- Clear front over the display and four keys of a hand-carried instrument.
- Datum: the line through the key centres, and the centreline. "Behind" means toward the display.
- Keys: 16 × 7.5 mm with round ends, at 11.65 and 34.95 mm either side of the centreline. They rise through the window and travel straight down.
- Lit picture: 108 mm wide, from 11.6 to 64 mm behind the key line.
- Recess: takes a square-edged plate up to 123.2 mm wide, from 7.7 mm before the key line to 74.9 mm behind it. Corner radii are 12.5 mm at the front and 2 mm at the rear.
- The recess floor is 2.3 mm below the rim, level with the display's face. A 0.5 mm adhesive sheet lies on both.
- The face must not stand above the rim.
- Rain, gloves, wiping; −10 to 50 °C.
- 20,000 a year.

A flat, clear plate with four holes needs no mould. It is laser-cut from 1.5 mm acrylic sheet, which leaves clean edges at the keys. The cut also leaves stress in them, and a wipe with alcohol could then craze them, so the plates are annealed at about 80 °C before they are bonded.

On the 0.5 mm adhesive, 1.5 mm puts the face 0.3 mm below the rim, so the rim takes the scrapes. The adhesive also lies on the display's border, so the plate is backed close to the picture and need not be thicker.

The outline is 122.4 × 81.9 mm, with the recess's corner radii. That leaves about 0.4 mm at each side for cutting tolerance and for acrylic's growth in the heat.

Each key hole is 0.3 mm larger than its key all round, so a key does not rub if the plate lies true to the keys. The recess alone does not see to that: it lets the plate sit 0.4 mm off to either side or 0.5 mm to the rear. Shims in the gap, 0.4 mm at each side and 0.2 mm at the front, hold the plate in place while it is bonded. The narrowest webs are 3.4 mm, between the holes and the front edge, and 6.7 mm between neighbouring holes.

The model, in CadQuery:

```python
"""Window. The key line is at y = -92, and +y is behind it; z = 0 is the underside, on the adhesive."""

import cadquery as cq

GLASS_HALF = 61.2
GLASS_ENDS = (-99.5, -17.6)
GLASS_T = 1.5
KEYS, KEY_LINE, KEY_SIZE, KEY_GAP = [(k - 1.5) * 23.3 for k in range(4)], -92, (16, 7.5), 0.3


def key_shapes(grow, height):
    return (
        cq.Workplane("XY")
        .pushPoints([(x, KEY_LINE) for x in KEYS])
        .rect(KEY_SIZE[0] + 2 * grow, KEY_SIZE[1] + 2 * grow)
        .extrude(height)
        .edges("|Z")
        .fillet(KEY_SIZE[1] / 2 + grow - 0.3)
    )


window = (
    cq.Workplane("XY", origin=(0, GLASS_ENDS[0], 0))
    .box(2 * GLASS_HALF, GLASS_ENDS[1] - GLASS_ENDS[0], GLASS_T, centered=(True, False, False))
    .edges("|Z and <Y")
    .fillet(12.5)
    .edges("|Z and >Y")
    .fillet(2)
    .cut(key_shapes(KEY_GAP, GLASS_T))
)

result = window
```
